Eighteen cables and an earth wire enter a robot's rotating column through a fixed aluminium tube with a 94 mm bore. We need the piece that holds them at the tube's lower end, so that the twisting above, ±185°, does not pull on the connectors below.

Datum is the tube's axis. The cables stand in six rows at y = 35.5, 18, 4, −7.5, −19 and −33. In each row the power cable is at x = 8, the feedback cable (7 mm) at −7 and the encoder cable (5 mm) at −19; the last encoder cable, at y = 4, is 4 mm. Power cables are 15, 15, 9, 9, 9 and 13 mm in that order of rows. The earth wire, 3.6 mm, is at (−32, −13).

All cables arrive with their plugs fitted. Sealing air must pass upward. 40 a year.

The plugs are already on, so no cable can be threaded through a closed hole. The piece has to open sideways and then grip, which calls for rubber. NBR also withstands a trace of grease or oil.

It is a disc 8 mm thick and 95.2 mm across, 1.2 mm over the bore, so it stays in the tube by its own pressure. Every hole is 0.6 mm smaller than its cable and grips it without a clamp.

One 0.2 mm slit per row runs from the power hole through the two smaller holes to the rim, so a single cut serves three cables. The earth wire has its own slit. The thinnest web between rows is 2.6 mm. A 10 mm hole at (31, 0) stays open for the air.

Laser cutting from sheet makes outline, holes and slits without a mould, which 40 a year would not repay. The narrow holes are drilled.

The model, in build123d:

```python
"""Base cable grommet."""

import math
from typing import NamedTuple
from build123d import *

UP = (0, 0, 1)


class Bolts(NamedTuple):
    """A screwed joint: thread, screw length, thickness under the heads, places on the joint face."""
    d: int
    length: int
    grip: float
    points: tuple
    standard: str = "ISO4762"


def polar(r, angle, x=0, y=0):
    return x + r * math.cos(math.radians(angle)), y + r * math.sin(math.radians(angle))


def ring(r, count, start=0):
    return tuple(polar(r, start + 360 * k / count) for k in range(count))


def disc(r, x=0, y=0):
    return ((x, y, r),)


def arcs(circles):
    """For each circle, counter-clockwise: its centre, radius and the angles between which a taut band lies on it."""
    leaves = [math.degrees(math.atan2(b[1] - a[1], b[0] - a[0]) - math.acos((a[2] - b[2]) / math.dist(a[:2], b[:2])))
              for a, b in zip(circles, circles[1:] + circles[:1])]
    return [(*c, leaves[k - 1], leaves[k - 1] + (leaves[k] - leaves[k - 1]) % 360) for k, c in enumerate(circles)]


def outline(circles):
    """Arcs and tangents round the circles."""
    if len(circles) == 1:
        x, y, r = circles[0]
        return Wire.make_circle(r, Plane((x, y, 0)))
    bows = [[polar(r, a, x, y) for a in (start, (start + end) / 2, end)] for x, y, r, start, end in arcs(circles)]
    return Wire([edge for bow, after in zip(bows, bows[1:] + bows[:1]) for edge in (Edge.make_three_point_arc(*bow), Edge.make_line(bow[2], after[0]))])


TUBES = {1: (55, 47, 240, 76, Bolts(6, 20, 8, ring(66, 6))), 4: (28, 22, 228, 40, Bolts(4, 12, 6, ring(34.5, 4, 45)))}
KINDS = ("power", "feedback", "encoder")
WIRES = {(kind, axis): d for kind, sizes in zip(KINDS, ((15, 15, 13, 9, 9, 9), (7,) * 6, (5, 5, 5, 5, 5, 4))) for axis, d in enumerate(sizes, 1)}
EARTH_WIRE, EARTH_LANE = 3.6, (-32, -13)
ROWS = {1: 35.5, 2: 18, 6: 4, 5: -7.5, 4: -19, 3: -33}  # the y of each robot axis's row across the base tube
BASE_LANES = {(kind, axis): (x, y) for kind, x in zip(KINDS, (8, -7, -19)) for axis, y in ROWS.items()}
FOREARM_LANES = dict(zip(((kind, axis) for axis in (5, 6) for kind in KINDS), (polar(12, a) for a in (0, 300, 60, 240, 120, 180))))
WAY = 8  # for the cable of encoder 6
SQUEEZE, SLIT = 0.6, 0.2  # off a cable's diameter where it is held, and the cut through which it is laid into a grommet


class Grommet(NamedTuple):
    """The bore that it is pressed into, how much larger its radius is, its holes as (diameter, place), and its slits as (place, angle)."""
    r: float
    grip: float
    thickness: float
    holes: list
    slits: list


GROMMETS = {  # the last hole of the two large ones stays open for the sealing air
    "Base cable grommet": Grommet(TUBES[1][1], 0.6, 8, [*((WIRES[wire] - SQUEEZE, lane) for wire, lane in BASE_LANES.items()), (EARTH_WIRE - SQUEEZE, EARTH_LANE), (10, (31, 0))],
                                  [(lane, 180) for lane in (*(BASE_LANES["power", axis] for axis in ROWS), EARTH_LANE)]),
    "Forearm cable grommet": Grommet(TUBES[4][1], 0.6, 8, [*((WIRES[wire] - SQUEEZE, lane) for wire, lane in FOREARM_LANES.items()), (6, (0, 0))],
                                     [((x, y), math.degrees(math.atan2(y, x))) for x, y in FOREARM_LANES.values()]),
    "Wrist cable grommet": Grommet(WAY / 2, 0.25, 5, [(WIRES["encoder", 6] - SQUEEZE, (0, 0))], [((0, 0), 0)]),
}


def radial_slot(place, angle, width, length, height):
    return Solid.make_box(length, width, height, Plane((*polar(width / 2, angle - 90, *place), 0), (*polar(1, angle), 0), UP))


def grommet_outlines(name):
    return disc(GROMMETS[name].r + GROMMETS[name].grip), [disc(d / 2, *place) for d, place in GROMMETS[name].holes]


name = "Base cable grommet"

outer, holes = grommet_outlines(name)
with BuildPart() as grommet:
    extrude(Face(outline(outer), [outline(hole) for hole in holes]), GROMMETS[name].thickness, UP)
    add([radial_slot(*slit, SLIT, 2 * outer[0][2], GROMMETS[name].thickness) for slit in GROMMETS[name].slits], mode=Mode.SUBTRACT)

result = grommet.part
```
